Two legs of our motion platform need a covered branch for their cables, along the painted steel base to the main duct. Please design that branch.

Take the platform's middle as datum, x along the branch, heights from the base's top. The main duct crosses the middle at 60° to x. It is 80 wide, so its near wall runs 40 from the middle, and it has an opening for the cables there. Two M5 standoffs, 35 high, stand on the centre line at x = 130 and 398. From each side a cable bundle, 13 across, enters at x = 380, in a rubber grommet for a 20 mm hole, centred 12.5 up. The legs' bearings begin at x = 493.

The cover must come off without unplugging a cable, and must be earthed through the standoffs. We build 40 a year, for dry halls.

The base already closes the underside, so a channel that is open below is enough. I laser cut it from 1.5 mm DC01 and fold it, which needs no tool at 40 a year.

It is 80 wide, like the main duct. Its roof lies on the standoffs at 35, and its walls stop 0.5 above the base. The inner end is cut obliquely and keeps at least 0.5 from the main duct's wall. The outer end has a folded flap at x = 415, clear of the legs' bearings.

The cable entries are slots, 20 wide and rounded at the top, that run out through the bottom edge. The duct therefore lifts straight off, while the grommets stay on their cables. Two 5.5 holes take the screws. The powder coat is masked round them, so that bare steel carries the earth to the standoffs.

The part in FreeCAD (millimetres):

```python
"""Right duct."""

import math
import FreeCAD as App
import Part
from FreeCAD import Vector

DUCT_W, DUCT_T, DUCT_BEND, DUCT_GAP = 80, 1.5, 1.5, 0.5
DUCT_ARM = 415
DUCT_FORK = 60
STANDOFF_H = 35
BRANCH_STANDOFFS = (130, 398)
GROMMET_AT = 380
GROMMET_HOLE = 20
GROMMET_D = 25
CLEAR = {3: 3.4, 4: 4.5, 5: 5.5, 6: 6.6, 10: 11}
DUCT_H = STANDOFF_H + DUCT_T
GROMMET_Z = GROMMET_D / 2


def rounded_box(start, end, width, bottom, top, radius):
    """A box along x, with its two long top edges rounded."""
    box = Part.makeBox(end - start, width, top - bottom, Vector(start, -width / 2, bottom))
    edges = [e for e in box.Edges if abs(e.CenterOfMass.z - top) < 0.01 and abs(e.CenterOfMass.y) > 1]
    return box.makeFillet(radius, edges)


def duct_channel(start, end):
    """A channel along x, open below, with a flap folded down at its end."""
    bend = DUCT_BEND + DUCT_T
    outer = rounded_box(start, end, DUCT_W, DUCT_GAP, DUCT_H, bend)
    inner = rounded_box(start, end, DUCT_W - 2 * DUCT_T, 0, STANDOFF_H, DUCT_BEND)
    corner = Part.makeBox(2 * bend, DUCT_W, bend, Vector(end - bend, -DUCT_W / 2, DUCT_H - bend))
    channel = outer.cut(inner).cut(corner)
    return channel.fuse(duct_flap().translated(Vector(end, 0, DUCT_H))).removeSplitter()


def duct_flap():
    bend = DUCT_BEND + DUCT_T
    y = -(DUCT_W / 2 - bend)
    bottom = DUCT_GAP - DUCT_H

    def on_bend(radius):
        d = radius * math.sqrt(0.5) - bend
        return Vector(d, y, d)

    a = Vector(0, y, bottom)
    b = Vector(0, y, -bend)
    c = Vector(-bend, y, 0)
    d = Vector(-bend, y, -DUCT_T)
    e = Vector(-DUCT_T, y, -bend)
    f = Vector(-DUCT_T, y, bottom)
    outline = Part.Wire([
        Part.LineSegment(a, b).toShape(),
        Part.Arc(b, on_bend(bend), c).toShape(),
        Part.LineSegment(c, d).toShape(),
        Part.Arc(d, on_bend(DUCT_BEND), e).toShape(),
        Part.LineSegment(e, f).toShape(),
        Part.LineSegment(f, a).toShape(),
    ])
    return Part.Face(outline).extrude(Vector(0, -2 * y, 0))


def duct_holes(grommet_x, standoffs):
    """The grommets' slots are open below, so that a duct lifts off its cables."""
    r = GROMMET_HOLE / 2
    a = Vector(grommet_x - r, -DUCT_W, -GROMMET_Z)
    b = Vector(grommet_x + r, -DUCT_W, -GROMMET_Z)
    c = Vector(grommet_x + r, -DUCT_W, GROMMET_Z)
    top = Vector(grommet_x, -DUCT_W, GROMMET_Z + r)
    d = Vector(grommet_x - r, -DUCT_W, GROMMET_Z)
    slot = Part.Wire([
        Part.LineSegment(a, b).toShape(),
        Part.LineSegment(b, c).toShape(),
        Part.Arc(c, top, d).toShape(),
        Part.LineSegment(d, a).toShape(),
    ])
    holes = [Part.Face(slot).extrude(Vector(0, 2 * DUCT_W, 0))]
    for x in standoffs:
        holes.append(Part.makeCylinder(CLEAR[5] / 2, 3 * DUCT_T, Vector(x, 0, DUCT_H - 2 * DUCT_T)))
    return holes


def mitre(y):
    """Where a branch meets the main duct's wall, y off its middle line."""
    return (DUCT_W / 2 + DUCT_GAP + y * math.cos(math.radians(DUCT_FORK))) / math.sin(math.radians(DUCT_FORK))


DUCT_FLAT = DUCT_W / 2 - DUCT_BEND - DUCT_T
MITRE_SHORT, MITRE_LONG = mitre(DUCT_W / 2), mitre(-DUCT_FLAT)

duct = duct_channel(MITRE_LONG, DUCT_ARM)
for tool in duct_holes(GROMMET_AT, BRANCH_STANDOFFS):
    duct = duct.cut(tool)

outline = Part.makePolygon([
    Vector(MITRE_LONG, -DUCT_FLAT, 0),
    Vector(MITRE_SHORT, DUCT_FLAT, 0),
    Vector(MITRE_SHORT, DUCT_W, 0),
    Vector(0, DUCT_W, 0),
    Vector(0, -DUCT_FLAT, 0),
    Vector(MITRE_LONG, -DUCT_FLAT, 0),
])
duct = duct.cut(Part.Face(outline).extrude(Vector(0, 0, DUCT_W)))

result = duct.removeSplitter()
Part.show(result)
```
